- Column that carries a robot's reach drive on its turn reducer. Datum: turning axis, reducer's output face.
- Output: 40 mm recess, 1 mm deep; nine M4 screws on a 57 mm circle, every 30° except at 90°, 210° and 330°, clamp drum and anchor foot to it. In its middle a 35 mm input shaft spins, 1 mm proud of the face.
- Anchor foot: stands at 22 mm; 34 mm spigot, 1.9 mm deep, over a liner's 33 x 2 mm collar. Liner: 26.9 mm.
- Inside, above the foot: a 71 mm coupling. A 42 mm wide clamp with square corners sits 91 to 127 mm high; it enters along y 3 mm lower, and is then raised. Wires enter along y too.
- Turret plate: at 160 mm, four M6 on a 108 mm circle at 45°. A 74 mm reducer body hangs 10.5 mm below it.
- Belt: 9 mm wide, leaves toward +x at 140.5 mm. Its motor mount comes to x = 48.
- Stop dog: 10 x 40 mm pin at 225°, 10 mm high, out to radius 72. It pushes at about radius 62.
- Loose ring, 90.3 mm bore, 0.5 mm below: keep it down.
- Flag at 22 mm: three M3, 93 mm circle, at 65.5°, 120.5° and 175.5°.
- 68 N m; air; 150 yearly.

The drum must keep two reducers in line, yet let a belt, wires and a clamp through its wall.

- **Turned from 6061 bar, then drilled and milled, anodised.** A spigot of 39.97 mm centres the foot, and the 74 mm bore centres on the upper reducer's body.
- **5 mm wall.** The two side windows, 44 x 68 mm, leave two arcs about 77 mm wide. At 68 N m each carries 68 / (2 x 0.0395) = 861 N, 2 MPa in shear.
- **Foot 100 mm across, 22 mm thick.** It overlaps the loose ring's bore by almost 5 mm, and grips the dog over 18 mm. The dog's 68 / 0.062 = 1.1 kN then presses the hole with about 50 MPa at its mouth.
- **Belt window, 52 x 14 mm.** The 9 mm belt has 2.5 mm above and below.
- **Rim 120 x 10 mm, cut flat at x = 46.** It holds the M6 threads, and the flat leaves the motor mount 2 mm.
- **Stepped hole in the floor.** The liner's collar rests there under the anchor foot.

The model, in FreeCAD:

```python
"""Turret drum. Stands on the turn reducer's output; the reach reducer's body centres its top."""

import math
import FreeCAD as App
import Part
from FreeCAD import Vector

CLEAR = {2.5: 2.9, 3: 3.4, 4: 4.5, 5: 5.5, 6: 6.6, 8: 9}
FIT = 0.03
LEAD = 0.5  # lead-in chamfer
EDGE = 0.4
NIP = 0.3  # chamfer on the spigot
PRESS = 0.02  # off a reamed hole that grips a dowel
TURN_REDUCER = {"out": 21, "shaft": 35, "out_pcd": 57, "out_n": 12}  # hollow strain wave unit, size 25
REACH_REDUCER = {"body": 74}  # hollow strain wave unit, size 20
OUTPUT_RECESS = 5
OUTPUT_PILOT = 0.8
BELT_DROP = 34.5
DECK_Z = 130
DECK_T = 15
TURRET_Z = 326
DRUM_Z = DECK_Z + TURN_REDUCER["out"]
DRUM_H = TURRET_Z - DECK_T - DRUM_Z
DRUM_D, DRUM_FOOT_D, DRUM_FOOT_T, DRUM_RIM_D, DRUM_RIM_T, DRUM_PCD, DRUM_FLAT = 84, 100, 22, 120, 10, 108, 46
DRUM_WINDOW, DRUM_WINDOW_Z, BELT_WINDOW, BELT_WINDOW_Z = (44, 68, 7.5), 95, (52, 14, 5.5), TURRET_Z - BELT_DROP - DRUM_Z  # wide, high, corner
LINER_D = 27
LINER_COLLAR = 34
LINER_COLLAR_T = 2
LINER_SEAT, INPUT_RELIEF = DRUM_FOOT_T - 2 * LINER_COLLAR_T, 2  # heights over the foot's underside
TO_DRIVE = 90
DOG_D = 10
DOG_HOLE = 41
DOG_REACH = 72
DOG_RISE = 31
TURN_FLAG_PCD = 93
FLAG_SCREW_STEP = 55
FLAG_THREAD_L = 8
TURN_HOME_ANGLE = 215
PAWL_ANGLE = 45
TURN_FLAG_HALF = 94.5
TURN_FLAG_ANGLE = TURN_HOME_ANGLE - TURN_FLAG_HALF
UP = Vector(0, 0, 1)
DOWN = Vector(0, 0, -1)


def polar(r, angle):
    return r * math.cos(math.radians(angle)), r * math.sin(math.radians(angle))


def circle_of(pcd, count, start=0):
    return [polar(pcd / 2, start + 360 * k / count) for k in range(count)]


DRUM_HOLES = circle_of(DRUM_PCD, 4, 45)
ANCHOR_HOLES = [hole for k, hole in enumerate(circle_of(TURN_REDUCER["out_pcd"], TURN_REDUCER["out_n"], TO_DRIVE)) if k % 4]  # the coupling's screws take the other three places


def flag_holes(pcd, angle=0):
    return [polar(pcd / 2, angle + k * FLAG_SCREW_STEP) for k in (-1, 0, 1)]


def section(*corners):
    """The half section of a turned piece, from corners (diameter, z) or (diameter, z, chamfer)."""
    points = []
    for k, (d, z, *broken) in enumerate(corners):
        corner = Vector(d / 2, 0, z)
        if broken:
            for near in (corners[k - 1], corners[(k + 1) % len(corners)]):
                side = Vector(near[0] / 2, 0, near[1]) - corner
                side.normalize()
                points.append(corner + side * broken[0])
        else:
            points.append(corner)
    return Part.Face(Part.makePolygon(points + points[:1]))


def drill(d, depth, points, z, way):
    return [Part.makeCylinder(d / 2, depth, Vector(x, y, z), way) for x, y in points]


pilot, relief = TURN_REDUCER["shaft"] + OUTPUT_RECESS - FIT, TURN_REDUCER["shaft"] + 1.5
floor, rim, bore = DRUM_FOOT_T, DRUM_H - DRUM_RIM_T, REACH_REDUCER["body"]
half = section((relief, -OUTPUT_PILOT), (pilot, -OUTPUT_PILOT, NIP), (pilot, 0), (DRUM_FOOT_D, 0, EDGE), (DRUM_FOOT_D, floor, EDGE),
               (DRUM_D, floor), (DRUM_D, rim), (DRUM_RIM_D, rim, EDGE), (DRUM_RIM_D, DRUM_H, EDGE), (bore, DRUM_H, LEAD), (bore, floor),
               (LINER_COLLAR, floor), (LINER_COLLAR, LINER_SEAT), (LINER_D, LINER_SEAT), (LINER_D, INPUT_RELIEF), (relief, INPUT_RELIEF))
drum = half.revolve(Vector(0, 0, 0), UP, 360)

# clears the motor mount
drum = drum.cut(Part.makeBox(DRUM_D, DRUM_RIM_D, DRUM_RIM_T, Vector(DRUM_FLAT, -DRUM_RIM_D / 2, rim)))

# for the wires and the clamp
wide, high, corner = DRUM_WINDOW
window = Part.makeBox(wide, 2 * DRUM_D, high, Vector(-wide / 2, -DRUM_D, DRUM_WINDOW_Z - high / 2))
window = window.makeFillet(corner, [e for e in window.Edges if e.BoundBox.YLength > DRUM_D])
drum = drum.cut(window)

wide, high, corner = BELT_WINDOW
window = Part.makeBox(DRUM_D, wide, high, Vector(0, -wide / 2, BELT_WINDOW_Z - high / 2))
window = window.makeFillet(corner, [e for e in window.Edges if e.BoundBox.XLength > DRUM_D / 2])
drum = drum.cut(window)

drum = drum.cut(drill(CLEAR[4], floor, ANCHOR_HOLES, floor, DOWN))
drum = drum.cut(drill(6, DRUM_RIM_T, DRUM_HOLES, DRUM_H, DOWN))

flag_places = flag_holes(TURN_FLAG_PCD, TURN_FLAG_ANGLE)
drum = drum.cut(drill(CLEAR[3], floor - FLAG_THREAD_L, flag_places, 0, UP))
drum = drum.cut(drill(3, floor, flag_places, 0, UP))

dog_place = polar(DOG_REACH, PAWL_ANGLE + 180)
inward = Vector(-dog_place[0], -dog_place[1], 0)
drum = drum.cut(drill(DOG_D - PRESS, DOG_HOLE, [dog_place], DECK_Z + DOG_RISE - DRUM_Z, inward))

result = drum
Part.show(result)
```
